Design the centre of a transport wheel for a generator used on building sites. There are two on each machine, so 60,000 a year.

Datum is the tyre's middle plane, outboard positive. The solid rubber tyre is bought: bore 133 mm, 48 mm wide at the bore, with a plain groove round the middle, where projections 2.5 mm thick and 4 mm high press their own pockets into the rubber. It must neither turn nor walk off. The wheel runs on a fixed 16 mm steel pin, between a washer at -35.2 mm and the pin's head, 24 mm across, whose underside is at +18.2 mm.

A cap 44 mm across covers the pin, seated at +25 mm. Its two opposite hooks are 6.4 mm wide, stand 14.3 to 16 mm from the axis, and catch outward to 16.7 mm behind a face at +15.5 mm.

Each wheel carries 280 N when rolling, plus knocks, in mud and rain.

Polypropylene suits the mud and rain and can run on the pin without a bush: 280 N over 16 x 53 mm is only 0.33 MPa. The hub fills the space from washer to pin head with 0.4 mm of play in all. I drill its bore to 16.5 mm after moulding.

The rim is 136 mm across, so the tyre stretches 3 mm and grips. Twelve teeth, 2.5 mm thick and 4 mm high, enter its groove and stop it turning or creeping sideways. They sit exactly on the mould's parting plane, so they need no slides.

Six spokes join hub and rim. Each is a channel with walls of about 2.4 mm, which gives depth without thick plastic. Six ribs tie the bore to the outer sleeve of the hub. Two windows in the hub's face let the cap's hooks through to catch behind it.

CAD program (CadQuery, mm):

```python
"""Wheel centre. Parted at z = 0, the middle of the tyre; the twin spokes face +z."""

import math

import cadquery as cq

WHEEL_W = 52
RIM_R = 68
SPOKES = 6
SPOKE = 17
HUB_L = 53
CAP_R = 22
CAP_SEAT = 19.5
CAP_HOOK = 16
HUB_BORE = 16.5
HUB_RIBS = 18
WALL = 2.5


def outline(*points):
    """A face through the points (u, v), or (u, v, radius) where the corner is rounded."""
    sketch = cq.Sketch().polygon([p[:2] for p in (*points, points[0])])
    for u, v, r in (p for p in points if len(p) == 3):
        corner = cq.selectors.NearestToPointSelector((u, v, 0))
        sketch = sketch.reset().vertices(corner).fillet(r)
    return sketch.reset()


def turned(*points):
    """A solid of revolution about z through the points (r, z)."""
    return cq.Workplane("XZ").placeSketch(outline(*points)).revolve(360, (0, 0, 0), (0, 1, 0))


def facing_down(z):
    """A workplane at height z that extrudes toward -z."""
    return cq.Workplane(cq.Plane(origin=(0, 0, z), xDir=(1, 0, 0), normal=(0, 0, -1)))


HUB_FACE = WHEEL_W / 2 - 8  # the axle's head bears here
CAP_Z = WHEEL_W / 2 - 1


def rim_teeth():
    """Stand round the rim and keep the stretched tyre from turning or walking off."""
    return (
        cq.Workplane("XY")
        .polarArray(RIM_R + 1, 0, 360, 2 * SPOKES)
        .rect(6, 16)
        .extrude(WALL / 2, both=True)
    )


half, back, bore = WHEEL_W / 2 - 2, HUB_FACE - HUB_L, HUB_BORE / 2

# groove that splits a spoke in two, with ends that follow the hub and the rim
r_in, r_out, y = CAP_R - 0.4, RIM_R - 2.2, (SPOKE - 4.8) / 2
x_in, x_out = math.sqrt(r_in**2 - y**2), math.sqrt(r_out**2 - y**2)
groove = (
    cq.Sketch()
    .segment((x_in, -y), (x_out, -y))
    .arc((x_out, -y), (r_out, 0), (x_out, y))
    .segment((x_out, y), (x_in, y))
    .arc((x_in, y), (r_in, 0), (x_in, -y))
    .assemble()
    .vertices()
    .fillet(1.5)
    .reset()
)

# one spoke, its ends buried in the hub and the rim
start, end = CAP_SEAT + 0.2, RIM_R - 1.5
spoke = (
    cq.Workplane("XY")
    .center((start + end) / 2, 0)
    .rect(end - start, SPOKE)
    .extrude(half - 2, taper=0.6)
    .cut(facing_down(half - 2).placeSketch(groove).extrude(half - 2 - WALL, taper=0.6))
)

rim = turned(
    (RIM_R - 2.2, -half), (RIM_R - 0.3, -half), (RIM_R, -1.5), (RIM_R, 1.5),
    (RIM_R - 0.3, half), (RIM_R - 2.2, half), (RIM_R - 2.6, WALL, 0.8),
    (RIM_R - 12, WALL), (RIM_R - 12, 0), (RIM_R - 2.6, 0, 0.8),
)

hub = turned(
    (bore, back), (11, back), (11.6, HUB_FACE - WALL, 0.8),
    (CAP_SEAT - 0.3, HUB_FACE - WALL, 0.8), (CAP_SEAT + 0.1, -HUB_RIBS),
    (CAP_R - 0.2, -HUB_RIBS), (CAP_R, 0), (CAP_R - 0.3, CAP_Z), (CAP_SEAT, CAP_Z),
    (CAP_SEAT - 0.3, HUB_FACE, 0.8), (bore, HUB_FACE),
)

# ribs from the bore to the hub's outer sleeve, midway between the spokes
ribs = (
    facing_down(HUB_FACE - 1)
    .polarArray(15.5, 180 / SPOKES, 360, SPOKES)
    .rect(11, 2.2)
    .extrude(HUB_FACE - 1 + HUB_RIBS, taper=0.6)
)

# windows for the cap's hooks
windows = cq.Workplane("XY").rarray(2 * CAP_HOOK - 3, 1, 2, 1).box(3.2, 7, 2 * HUB_FACE)

wheel = rim.union(rim_teeth())
for i in range(SPOKES):
    wheel = wheel.union(spoke.rotate((0, 0, 0), (0, 0, 1), i * 360 / SPOKES))
wheel = wheel.union(hub).union(ribs).cut(windows)

result = wheel
```
